Each end of our rotor needs a ring that keeps the stack of thin steel sheets flat, covers the ends of the magnets and gives somewhere to correct the balance. There are two per motor, 20,000 a year.

All sizes are about the shaft's axis. The seat on the shaft is 30.06 mm, and a shaft collar of 34 mm bears on the front ring. Four 4 mm rivets on a 48 mm circle, at 45° to the first magnet, pull the pack together. Eight magnets sit on flats 32 mm from the axis and reach 36 mm at their crowns; between them the steel stands up to 34.6 mm. The finished rotor is 72.6 mm across and is passed through a 74 mm bore. Balancing adds putty, up to 7 g mm per place. The ring must not carry the magnets' flux from pole to pole. Speed 2,500 rpm.

Steel would short the magnets at their ends, so the ring is aluminium, 5052 sheet, stamped with all its holes and tumbled. At 3 mm it is thick enough to spread the rivets' pull over the thin sheets.

It is 71 mm across. That covers the magnets to within half a millimetre of their crowns and stays under the rotor's 72.6 mm, so it can't touch when the rotor goes through the bore. The bore of 30.16 mm slips over the shaft's seat and still leaves the collar a land of 1.9 mm to push on.

Eight holes of 6 mm on a 58 mm circle, midway between the magnets, become pockets once the ring lies on the steel behind them. Each holds 85 mm³ of putty at a radius of 29 mm, and that is the balance correction. Nothing has to be drilled out of the rotor.

CAD program (OpenSCAD, mm):

```openscad
// Rotor end ring. Two of them keep the riveted sheets flat, cover the magnets' ends, and are the planes in which the rotor is balanced to G2.5.

$fn = 96;

POLES = 8;
CORE_BORE = 30;
RIVET_CIRCLE = 48;
RIVET_D = 4;
RIVET_PLAY = 0.1;
END_RING_D = 71;
END_RING_T = 3;
END_RING_PLAY = 0.1;
BALANCE_CIRCLE = 58;  // pockets for balancing putty, up to 7 g mm each
BALANCE_HOLE = 6;
CORE_SEAT_D = CORE_BORE + 0.06;
RIVET_HOLE = RIVET_D + RIVET_PLAY;

module around(circle, count, start) {
    for (k = [0 : count - 1])
        rotate(start + k * 360 / count)
            translate([circle / 2, 0])
                children();
}

module ring() {
    linear_extrude(height = END_RING_T)
        difference() {
            circle(d = END_RING_D, $fn = 192);
            circle(d = CORE_SEAT_D + END_RING_PLAY);
            around(RIVET_CIRCLE, 4, 45) circle(d = RIVET_HOLE);
            around(BALANCE_CIRCLE, POLES, 180 / POLES) circle(d = BALANCE_HOLE);
        }
}

ring();
```
